Inside a link's 8.03 mm bore, two small ball bearings sit with their inner faces 2.2 mm apart. This spacer fills that gap, so that a 4 mm shoulder screw, tightened to 0.5 N m on its M3 thread, can clamp both inner rings. The rings are 5.4 mm across outside, and nothing may touch the shields or outer rings beside them. Retaining compound is used in the bore and must not reach the spacer. Thirty a year are needed, for a dry room.

The screw clamps with about 0.5 / (0.2 x 0.003) = 830 N. On a land of about 7 mm² that is 120 MPa, which stainless steel 303 carries and a plastic spacer would not. It is turned and drilled from bar, then faced to its 2.2 mm length.

Each end has a land 5.4 mm across and 0.3 mm high, as wide as the inner ring, so it stays off the shield. Between the lands the body is 6 mm across. That leaves 1 mm all round to the link's bore, and compound on the wall doesn't bridge it.

The hole is 4.1 mm, a free fit on the shoulder, and its 0.2 mm chamfers guide the screw's tip in when the joint is assembled blind.

The part in CadQuery (millimetres):

```python
"""Knee spacer. Its lands bear on the inner rings only."""

import cadquery as cq

EDGE_BREAK = 0.2
LAND_D, LAND_H = 5.4, 0.3  # as wide as the bearing's inner ring; the knee screw is tightened to 0.5 N m
KNEE_BEARING = (4, 8, 3)  # MF84
FLANGE_T = 0.6
EYE_W = 6.9
FLANGE_GAP = 0.05
KNEE_HALF = EYE_W / 2 + FLANGE_GAP + FLANGE_T
SPACER_D, SPACER_BORE, SPACER_L = 6, 4.1, 2 * (KNEE_HALF - KNEE_BEARING[2])  # 1 clear of the eye all round; the screw's tip finds its chamfer

spacer = (
    cq.Workplane("XY")
    .cylinder(SPACER_L - 2 * LAND_H, SPACER_D / 2)
    .union(cq.Workplane("XY").cylinder(SPACER_L, LAND_D / 2))
    .faces(">Z")
    .workplane()
    .hole(SPACER_BORE)
    .edges(cq.selectors.RadiusNthSelector(0))
    .chamfer(EDGE_BREAK)
)

result = spacer
```
